Inside a swimmer's cage, one slider works all four arms: it drives four rods and pulls eight tendon runs. Datum: the screw's axis, at the height of the rod pins.

- Screw: 8 mm, 2.5 mm pitch, right-handed, 1.1 mm deep. Load 20 N along it, 22 N mm about it.
- Rods: 2.4 mm thick, eyes 7.2 mm, on 3.9 mm pins at radius 15.5, at 30°, 150°, 210° and 330° from x. They lean 39 to 52° upward and carry up to 20 N.
- Tendons: 0.9 mm wire, pairs 3.2 mm apart at radius 6.3, in the same four planes.
- Rails: 3 mm wide, faces at y ±9.6; the posts behind them start at 13.
- Stops: ledges beside the rails, 4.2 mm below the datum at the lower end of the travel and 5.4 mm above it at the upper end.

It runs greased, in glycerine. Three a year.

Four load points round one screw suggest a nut with arms, in one piece. It is printed in ABS with the thread upright, so the thread comes out round; the fork eyes are then reamed in line.

The nut is a hexagon 16 mm across flats, with a flat behind each fork. Its height of 9.6 mm is what the ledges call for. The thread has 0.35 mm of radial play, which printing needs, and still overlaps the screw by 0.75 mm. Over about 2.7 full turns that is 46 mm², so 20 N gives 0.4 MPa.

Each fork is 5.6 mm wide with a 3 mm gap: 0.3 mm either side of the rod and cheeks of 1.3 mm. Two pairs of 2 mm prongs straddle the rails with 0.25 mm a side and reach y ±12. They stop the turning and also meet the ledges. The tendons pass through plain 1.5 mm holes, so a wire can be doubled back underneath.

The part in build123d (millimetres):

```python
"""Carriage. The origin is on the axis, level with the fork eyes."""

from build123d import *

LEAD_IN = 0.3  # chamfer at the fork eyes and the prongs' tips, and the countersinks' margin round the thread
THREAD_D, PITCH, THREAD_DEPTH, THREAD_FLAT = 8, 2.5, 1.1, 0.3
THREAD_PLAY = 0.35  # on the radius
NUT_AF, NUT_CORNERS, NUT_BELOW, NUT_ABOVE = 16, 17.6, 4.2, 5.4  # below and above the fork eyes
FORK_R, FORK_W, FORK_GAP, EYE_D = 15.5, 5.6, 3, 8.4
ANCHOR_R, ANCHOR_D = 6.3, 1.5  # tendon holes
RAIL_W = 3
RAIL_PLAY = 0.25
PRONG_W = 2
PRONG_Y = 12
GUIDE_W = RAIL_W + 2 * (RAIL_PLAY + PRONG_W)
ARM_SPREAD = 30  # degrees either side of the x axis
ARMS = (-ARM_SPREAD, ARM_SPREAD, 180 - ARM_SPREAD, 180 + ARM_SPREAD)
PEG_HOLE = 4
GUIDE_Y = 1.6
UP = Align.CENTER, Align.CENTER, Align.MIN
DOWN = Align.CENTER, Align.CENTER, Align.MAX
FLAT = Rot(90, 0, 0)  # turns z onto -y, the axis of the rod pin in a fork that points along x


def mouth(d):
    """The lead-in of a hole that runs from z = 0 down."""
    return Solid.make_cone(d / 2 - LEAD_IN, d / 2 + LEAD_IN, 2 * LEAD_IN, Plane.XY.offset(-2 * LEAD_IN))


def both_faces(place, width):
    """The two ends of a bore along the place's z, each looking out."""
    return [place * Rot(turn, 0, 0) * Pos(0, 0, width / 2) for turn in (0, 180)]


def thread(play, turns):
    """A right-handed threaded rod from z = 0 up; its groove passes +x at every whole pitch."""
    r = THREAD_D / 2 + play
    past = 0.1
    rim = THREAD_FLAT / 2 + (PITCH / 2 - THREAD_FLAT) * (1 + past / THREAD_DEPTH)
    with BuildPart() as groove:
        with BuildLine() as path:
            Helix(PITCH, PITCH, r)
        with BuildSketch(Plane.XZ):
            Polygon((r - THREAD_DEPTH, -THREAD_FLAT / 2), (r + past, -rim), (r + past, rim), (r - THREAD_DEPTH, THREAD_FLAT / 2), align=None)
        sweep(path=path.line, is_frenet=True)
    with BuildPart() as rod:
        Cylinder(r, turns * PITCH, rotation=(0, 0, 90), align=UP)
        for turn in range(-1, turns + 1):
            with Locations((0, 0, turn * PITCH)):
                add(groove.part, mode=Mode.SUBTRACT)
    return rod.part


NUT_TURNS_BELOW = 2  # whole pitches from the start of the nut's thread up to the fork eyes

with BuildPart() as fork:
    with BuildSketch(Plane.XZ):
        with Locations((FORK_R, 0)):
            Circle(EYE_D / 2)
            Rectangle(FORK_R - NUT_AF / 2 + 1, EYE_D, align=(Align.MAX, Align.CENTER))
            Circle(PEG_HOLE / 2, mode=Mode.SUBTRACT)
    extrude(amount=FORK_W / 2, both=True)
    with Locations((FORK_R, 0, 0)):
        Box(EYE_D + 2, FORK_GAP, 2 * EYE_D, mode=Mode.SUBTRACT)
    with Locations(*both_faces(Pos(FORK_R, 0, 0) * FLAT, FORK_W)):
        add(mouth(PEG_HOLE), mode=Mode.SUBTRACT)
tap = thread(THREAD_PLAY, 2 * NUT_TURNS_BELOW + 1)
with BuildPart() as carriage:
    with BuildSketch(Plane.XY.offset(-NUT_BELOW)):
        RegularPolygon(NUT_AF / 2, 6, major_radius=False)
        Circle(NUT_CORNERS / 2, mode=Mode.INTERSECT)
    extrude(amount=NUT_BELOW + NUT_ABOVE)
    with BuildSketch(Plane.XY.offset(-NUT_BELOW)) as prongs:  # a pair either side of each rail
        with Locations((0, NUT_AF / 2)):
            Rectangle(GUIDE_W, 2 * (PRONG_Y - NUT_AF / 2))
            Rectangle(RAIL_W + 2 * RAIL_PLAY, PRONG_Y, align=(Align.CENTER, Align.MIN), mode=Mode.SUBTRACT)
        chamfer(prongs.vertices().group_by(Axis.Y)[-1], LEAD_IN)
        mirror(about=Plane.XZ)
    extrude(amount=NUT_BELOW + NUT_ABOVE)
    with Locations(*[Rot(0, 0, arm) for arm in ARMS]):
        add(fork.part)
    with Locations(*[Rot(0, 0, arm) * Pos(ANCHOR_R, side * GUIDE_Y, 0) for arm in ARMS for side in (-1, 1)]):
        Cylinder(ANCHOR_D / 2, 4 * NUT_ABOVE, mode=Mode.SUBTRACT)
    with Locations((0, 0, -NUT_TURNS_BELOW * PITCH)):
        add(tap, mode=Mode.SUBTRACT)
    wide, narrow = THREAD_D / 2 + THREAD_PLAY + LEAD_IN, THREAD_D / 2 - THREAD_DEPTH
    with Locations(*both_faces(Pos(0, 0, (NUT_ABOVE - NUT_BELOW) / 2), NUT_ABOVE + NUT_BELOW)):  # countersinks blunt the thread's ends
        Cone(narrow, wide, wide - narrow, align=DOWN, mode=Mode.SUBTRACT)

result = carriage.part
```
